- Joins the outlets of three one-shot nitrogen bottles into one line on a space arm, and limits the flow.
- Datum: the end of the rear tube's seat is 5 mm ahead of x = 0; x forward, y sideways, z up. All tubes are stainless, 6 x 1 mm, at z = 0.
- From behind: one inlet at y = 0. From the front: inlets at y = -42 and -24 and the outlet at y = 12, all ending at x = 15.
- No tube joint may ever leak.
- Each inlet may pass 26 g/s at most from 200 bar. The outlet needs the tube's full 4 mm bore.
- A pressure sensor with an M6 stud, 6 mm long, comes from below.
- A bracket above has its flat at z = 8, with M3 threads at x = 4, y = -19 and 8.
- One piece a year.

Joints that never leak are welded, so the block is stainless like the tubes. Each tube sits in a socket 5 mm deep. The front tubes stand 18 mm apart at the closest, which leaves 12 mm between them for welding.

The block is 20 x 20 x 76 mm, milled from the solid. A 5 mm gallery runs its length, drilled from both ends, which have M6 threads for screw plugs. The sensor's thread enters it from below.

Between each inlet's socket and the gallery stands 2.5 mm of metal, with an 0.8 mm hole. From 200 bar it passes 23 g/s; 0.9 mm would pass nearly 30. The outlet is drilled 4 mm.

Two 3.4 mm screw holes pass 1.8 mm from the gallery. If the outlet were blocked, that wall would see about 20 × 5 / (2 × 1.8) = 28 MPa, which the steel bears easily.

The part in CadQuery (millimetres):

```python
"""Manifold."""

import math
import cadquery as cq

GLUE_PLAY = 0.1
CLEAR = {2: 2.4, 2.5: 2.9, 3: 3.4, 4: 4.5, 5: 5.5, 6: 6.6}
DRILL_POINT = 118
LINE = 6
LINE_BORE = 4
SOCKET = 5
ORIFICE = 0.8  # one at each inlet of the manifold: 23 g/s at most, and nine tenths of a bottle are spent in 5 s
MANIFOLD_L = 20
MANIFOLD_Y = (-53, 23)
MANIFOLD_Z = (-12, 8)
GALLERY = 5
PLUG_THREAD = 6
TOP_PORT = -42
NEAR_PORT = -24
FEED_PORT = 12
GAUGE_PORT = -8
MANIFOLD_SCREWS_X = 4
MANIFOLD_SCREWS_Y = (-19, 8)
FAR = (0, 1, 0)
BACK = (-1, 0, 0)


def point(d):
    return d / 2 / math.tan(math.radians(DRILL_POINT / 2))


width = MANIFOLD_Y[1] - MANIFOLD_Y[0]
height = MANIFOLD_Z[1] - MANIFOLD_Z[0]

near_end = cq.Workplane("XZ", origin=(MANIFOLD_L / 2, MANIFOLD_Y[0], 0))
far_end = cq.Workplane(cq.Plane((MANIFOLD_L / 2, MANIFOLD_Y[1], 0), BACK, FAR))
back_side = cq.Workplane("ZY")
ahead_side = cq.Workplane("YZ", origin=(MANIFOLD_L, 0, 0))
top = cq.Workplane("XY", origin=(0, 0, MANIFOLD_Z[1]))

gauge_seat = (
    cq.Workplane(cq.Plane((MANIFOLD_L / 2, GAUGE_PORT, MANIFOLD_Z[0]), BACK, FAR))
    .polyline([
        (0, 0),
        (3, 0),
        (3, PLUG_THREAD + 1.5),
        (GALLERY / 2, PLUG_THREAD + 1.5),
        (GALLERY / 2, -MANIFOLD_Z[0]),
        (0, point(GALLERY) - MANIFOLD_Z[0]),
    ])
    .close()
    .revolve(360, (0, 0, 0), (0, 1, 0))
)

block = (
    cq.Workplane("XY", origin=(0, MANIFOLD_Y[0], MANIFOLD_Z[0]))
    .box(MANIFOLD_L, width, height, centered=False)
    .edges("|X")
    .chamfer(1)
)

# gallery, with a plug thread at each end
for end in (near_end, far_end):
    block = (
        block.copyWorkplane(end)
        .pushPoints([(0, 0)])
        .cboreHole(GALLERY, 6, PLUG_THREAD + 1.5, depth=width / 2)
    )

block = block.cut(gauge_seat)

# line sockets
for side, ports, bore in (
    (back_side, [(0, 0)], ORIFICE),
    (ahead_side, [(TOP_PORT, 0), (NEAR_PORT, 0)], ORIFICE),
    (ahead_side, [(FEED_PORT, 0)], LINE_BORE),
):
    block = (
        block.copyWorkplane(side)
        .pushPoints(ports)
        .cboreHole(bore, LINE + GLUE_PLAY, SOCKET, depth=MANIFOLD_L / 2)
    )

# mounting screws
block = (
    block.copyWorkplane(top)
    .pushPoints([(MANIFOLD_SCREWS_X, y) for y in MANIFOLD_SCREWS_Y])
    .hole(CLEAR[3])
)

result = block
```
